Twelve times a year we need the block that ends a conveyor rail and lets the tail roller's axle slide to stretch the belt. Datum: the axle's centre at its tightest, in the plane of the rail's inner face. "Forward" is toward the drive.

The rail, 30 mm thick and 70 mm high, starts 70 mm forward, with inner slots 18 mm above and below the axis. The axle does not turn. It moves 25 mm forward from the datum. Its end is 17 mm across, has flats 13.8 mm apart above and below, and reaches 18.3 mm outboard.

An M8 cap screw, parallel to the belt and 10 mm outboard, threads into the axle and pulls it back with an estimated 300 N. Its head, 13 mm across and 8 mm high, must turn from the tail end, stay captive, and be locked from above.

The roller's end is 6 mm inboard. The bed passes over the inner side no lower than 30 mm above the axis, and its flanges start 125 mm forward. A cover strip lies flat under the block.

Guiding the axle, holding the screw and closing the rail all fall to one block, milled from 6061-T6 and anodised.

The pocket is 42 mm long: 25 mm of travel and 17 mm of axle. Its 14 mm height leaves 0.2 mm over the flats, so the axle slides but cannot turn. It is 18.5 mm deep from the rail's inner face.

The screw passes an 8.2 mm hole, and its head bears on a seat 22 mm behind the datum: 300 N on π/4 × (13² − 8.2²) = 80 mm² is 3.8 MPa. A groove in the 14 mm counterbore takes a circlip, which keeps the head in. An M6 hole from the top meets the screw between pocket and seat, for a lock screw.

The belt's pull presses the body against the rail's end. A tongue, 5 mm thick and 56 mm high, laps the rail's inner face with four screw holes. It stays 1 mm from the roller and 2 mm under the bed.

The part in FreeCAD (millimetres):

```python
"""Near tail block. The origin is the datum; x points forward, y outboard and z down."""

import FreeCAD as App
import Part
from FreeCAD import Vector

GRID = 30
LENGTH = 1500
RAIL_H = 70
RAIL_X0 = -645
RAIL_SLOT = 18
NOSE_X = (LENGTH - RAIL_H) / 2
TAKE_UP = 25
TONGUE_T, TONGUE_H, TONGUE_L, TONGUE_HOLES = 5, 56, 50, (13, 38)
BEARING_BORE = 17
CIRCLIP_SLOT = 1.1
AXLE_FLAT, POCKET_DEEP, TAKE_UP_Y, TAKE_UP_SEAT = 14, 18.5, 10, -22
TAKE_UP_HOLE = 8.2
TAKE_UP_SINK = 14
KEEPER_GROOVE, KEEPER_OFF = 14.6, 8.1
PINCH_X, PINCH_SINK = -15, 8
PINCH_FLOOR = 18
CLEAR = {3: 3.4, 4: 4.5, 5: 5.5, 6: 6.6, 8: 9}
X, Y, Z = Vector(1, 0, 0), Vector(0, 1, 0), Vector(0, 0, 1)


def bore(shape, d, start, way, depth):
    return shape.cut(Part.makeCylinder(d / 2, depth, start, way))


def about(size):
    return -size / 2, size / 2


TALL = (about(2 * RAIL_SLOT), RAIL_H)


def end_block(rail_end):
    """A round nose about the origin that butts on the rail at x = rail_end, with a tongue that laps the rail's inner face, y = 0."""
    way = 1 if rail_end > 0 else -1
    solids = []
    for high, end, thick in ((RAIL_H, rail_end, GRID), (TONGUE_H, rail_end + way * TONGUE_L, -TONGUE_T)):
        r = high / 2
        nose = Part.Arc(Vector(0, 0, r), Vector(-way * r, 0, 0), Vector(0, 0, -r)).toShape()
        sides = Part.makePolygon([Vector(0, 0, -r), Vector(end, 0, -r), Vector(end, 0, r), Vector(0, 0, r)])
        outline = Part.Face(Part.Wire([nose] + sides.Edges))
        solids.append(outline.extrude(Vector(0, thick, 0)))
    block = solids[0].fuse(solids[1]).removeSplitter()
    for x in TONGUE_HOLES:
        for z in TALL[0]:
            block = bore(block, CLEAR[6], Vector(rail_end + way * x, 0, z), -Y, TONGUE_T)
    return block


up = -Z

tail = end_block(RAIL_X0 + NOSE_X)
pocket = Part.makeBox(
    TAKE_UP + BEARING_BORE, POCKET_DEEP + TONGUE_T, AXLE_FLAT,
    Vector(-BEARING_BORE / 2, -TONGUE_T, -AXLE_FLAT / 2),
)
corners = [e for e in pocket.Edges if e.BoundBox.YLength > POCKET_DEEP]
tail = tail.cut(pocket.makeFillet(4.2, corners))
tail = bore(tail, TAKE_UP_HOLE, Vector(0, TAKE_UP_Y, 0), -X, RAIL_H / 2)
tail = bore(tail, TAKE_UP_SINK, Vector(TAKE_UP_SEAT, TAKE_UP_Y, 0), -X, RAIL_H / 2)
tail = bore(tail, KEEPER_GROOVE, Vector(TAKE_UP_SEAT - KEEPER_OFF, TAKE_UP_Y, 0), -X, CIRCLIP_SLOT)
pinch = Vector(PINCH_X, TAKE_UP_Y, 0) + up * PINCH_FLOOR
tail = bore(tail, PINCH_SINK, pinch, up, RAIL_H / 2)
tail = bore(tail, 6, pinch, -up, PINCH_FLOOR)

result = tail
Part.show(result)
```
